The vertical axis of a pipetting robot hangs on a ball screw. We need the plate that holds the screw's thrust bearings and ties the top of the carriage together.

Datum: screw axis, x sideways, y rearward, z up from the top edges of the walls below.
- Two side walls, 12 mm thick, centred at x ±66, from y -32 to 82: M5 threads at y -18, 25 and 58. The right wall also takes 4 mm dowels at y 3 and 42.
- Rear wall, 12 mm thick, centred at y 76: M5 threads at x ±12.
- Two angular contact bearings, 10 x 26 x 8 mm, with a shim of about 0.3 mm under them. The screw's collar is 14 mm across.
- Above sits a motor stool: its 26 mm spigot, 3 mm high, clamps the outer rings; M4 screws on a 47.14 mm square.

Thrust is 1,000 N, 1,700 N at peak, either way. 80 a year.

The bearing stack sets the thickness. Spigot 3, bearings 16 and shim 0.3 make a bore 19.3 mm deep; with 3.7 mm of floor below, the plate is 23 mm thick. The floor has a 21 mm hole, which passes the collar and leaves the outer ring a land 2.5 mm wide.

Downward thrust lands on that floor: 1,700 N over π x 26 x 3.7 mm² is 6 MPa of shear. Upward thrust goes through the spigot into four M4 screws, 425 N each, in threads 15 mm deep.

In plan the plate is 144 x 114 mm and covers all three walls, so eight M5 screws tie them together. At 1,000 N it bends about 0.008 mm between the side walls.

It is milled from 6061, with the 26 mm seat bored to H7, because the same bore centres bearings and motor. Two reamed press holes hold the dowels over the right wall only; a second pair would fight them.

CAD program (build123d, mm):

```python
"""Bearing plate. The screw axis stands at x = 0, y = 30, so y here is 30 more than in the brief; z = 0 is the underside."""

from build123d import *

PITCH = {3: 0.5, 4: 0.7, 5: 0.8, 6: 1, 8: 1.25, 12: 1.75, 16: 2}  # ISO metric coarse threads
CLEAR = {3: 3.4, 4: 4.5, 5: 5.5, 6: 6.6, 8: 9, 12: 13, 16: 17}  # ISO 273 clearance holes
LEAD_IN = 0.5
NEMA_BOLTS = 47.14
UP = (0, 0, 1)


def grid(xs, ys):
    return [(x, y) for y in ys for x in xs]


def pair(half, middle=0):
    return middle - half, middle + half


def square(side, x=0, y=0):
    return grid(pair(side / 2, x), pair(side / 2, y))


DOWEL_D = 4
WEB = 12
CARRIAGE_Y = (-58, 112)
COLUMN_HALF = 60
COLUMN_Y = 100
CHEEK_X = COLUMN_HALF + WEB / 2
CHEEK_TOP_Y = -2
CHEEK_TOP_SCREWS = (12, 55, 88)
COLUMN_TOP_SCREWS = pair(12)
CHEEK_TOP_PINS = (33, 72)
SCREW_Y = 30
CROWN_T, THRUST_D, THRUST_W, SHIM_T = 23, 26, 8, 0.3  # bearing plate; bearings 7000; the shim is chosen so that the stool clamps them
SPIGOT_H = 3
DOWEL_GRIP = 0.02
PIN_PRESS = DOWEL_D - DOWEL_GRIP
CROWN_SCREWS = grid(pair(CHEEK_X), CHEEK_TOP_SCREWS) + grid(COLUMN_TOP_SCREWS, (COLUMN_Y + WEB / 2,))


def facing(way, points):
    return [Location(Plane(origin=p, z_dir=way)) for p in points]


def on_z(z, points, way=UP):
    return facing(way, [(x, y, z) for x, y in points])


def drilled(spots, d, depth):
    with Locations(spots):
        Cylinder(d / 2, depth, align=(Align.CENTER, Align.CENTER, Align.MAX), mode=Mode.SUBTRACT)


def blind_tapped(spots, m, depth):
    """Thread to depth, and the core hole three pitches further."""
    drilled(spots, m - PITCH[m], depth + 3 * PITCH[m])
    drilled(spots, m, depth)


def coned(spots, top, bottom):
    with Locations(spots):
        Cone(bottom / 2, top / 2, (top - bottom) / 2, align=(Align.CENTER, Align.CENTER, Align.MAX), mode=Mode.SUBTRACT)


def seat(spots, d, depth):
    """A bore with a lead-in."""
    drilled(spots, d, depth)
    coned(spots, d + 2 * LEAD_IN, d)


def oblong(xs, ys, r, mode=Mode.ADD):
    with Locations((sum(xs) / 2, sum(ys) / 2)):
        RectangleRounded(xs[1] - xs[0], ys[1] - ys[0], r, mode=mode)


with BuildPart() as plate:
    with BuildSketch():
        oblong(pair(COLUMN_HALF + WEB), (CHEEK_TOP_Y, CARRIAGE_Y[1]), 2)
    extrude(amount=CROWN_T)
    seat(on_z(CROWN_T, [(0, SCREW_Y)]), THRUST_D, SPIGOT_H + 2 * THRUST_W + SHIM_T)  # H7
    drilled(on_z(CROWN_T, [(0, SCREW_Y)]), 21, CROWN_T)
    drilled(on_z(CROWN_T, CROWN_SCREWS), CLEAR[5], CROWN_T)
    drilled(on_z(CROWN_T, grid((CHEEK_X,), CHEEK_TOP_PINS)), PIN_PRESS, CROWN_T)
    blind_tapped(on_z(CROWN_T, square(NEMA_BOLTS, 0, SCREW_Y)), 4, 15)

result = plate.part
```
